- Supports the aft end of a battery tube in the trough of a sheet-metal deck.
- Datum: the trough's floor, directly under the tube's axis. The axis is 47 mm up, and the tube is 80 mm across.
- The floor is flat for 11.7 mm inboard and 12.1 mm outboard. Beyond that the sheet rises at 42° inboard and 25° outboard.
- One M5 screw comes up through the deck on the centreline, 5.5 mm from the tube's end, and pulls the tube down.
- It must also conduct between tube and deck, since the deck's zinc anodes protect the tube.
- Load: up to 20 N, down and inboard, when the vehicle is lifted, plus handling knocks.
- Sea water, two for each of 12 vehicles: 24 a year.

Twenty newtons ask for little strength. What matters is a steady seat and a metal path to the anodes, so I use aluminium, the tube's own metal.

The outline is cut by laser from 12 mm plate, which gives the tube's curve and the foot in one cut; only the screw hole is drilled. The seat has a 40 mm radius and is about 42 mm wide, so the tube can't roll off while the screw is out. Under the axis 7 mm of metal remains.

The foot is 22 mm wide and stays on the flat part of the floor. From its edges the flanks rise at 45°, steeper than either slope of the trough, so the saddle never rides up on a bend.

A 5.5 mm hole passes the M5 screw. The part is hard anodised, with foot and seat masked and left bare, because the anodised layer would insulate.

CAD program (CadQuery, mm):

```python
"""Saddle. Its foot and seat, and the patches of deck and tube that they touch, are left bare: it joins the tube to the anodes."""

import cadquery as cq

CLEAR = {3: 3.4, 4: 4.5, 5: 5.5}

DECK_Z = 210
TROUGH_DROP = 43
TROUGH_Z = DECK_Z - TROUGH_DROP
HOUSING_Z = DECK_Z + 4
HOUSING_D = 80
SADDLE_W, SADDLE_FOOT, SADDLE_T, SADDLE_HORN, SADDLE_LIFT = 44, 22, 12, 13, HOUSING_Z - TROUGH_Z


def trough_block(width, height):
    """Its flanks clear the trough's slopes."""
    flank = (width - SADDLE_FOOT) / 2
    return (
        cq.Workplane("XY")
        .polyline([(-SADDLE_FOOT / 2, 0), (SADDLE_FOOT / 2, 0), (width / 2, flank), (width / 2, height), (-width / 2, height), (-width / 2, flank)])
        .close()
    )


housing = cq.Workplane("XY").moveTo(0, SADDLE_LIFT).circle(HOUSING_D / 2).extrude(SADDLE_T, both=True)

saddle = (
    trough_block(SADDLE_W, SADDLE_HORN)
    .extrude(SADDLE_T / 2, both=True)
    .cut(housing)
    .faces("<Y")
    .workplane(origin=(0, 0, 0))
    .hole(CLEAR[5], SADDLE_HORN)
)

result = saddle
```
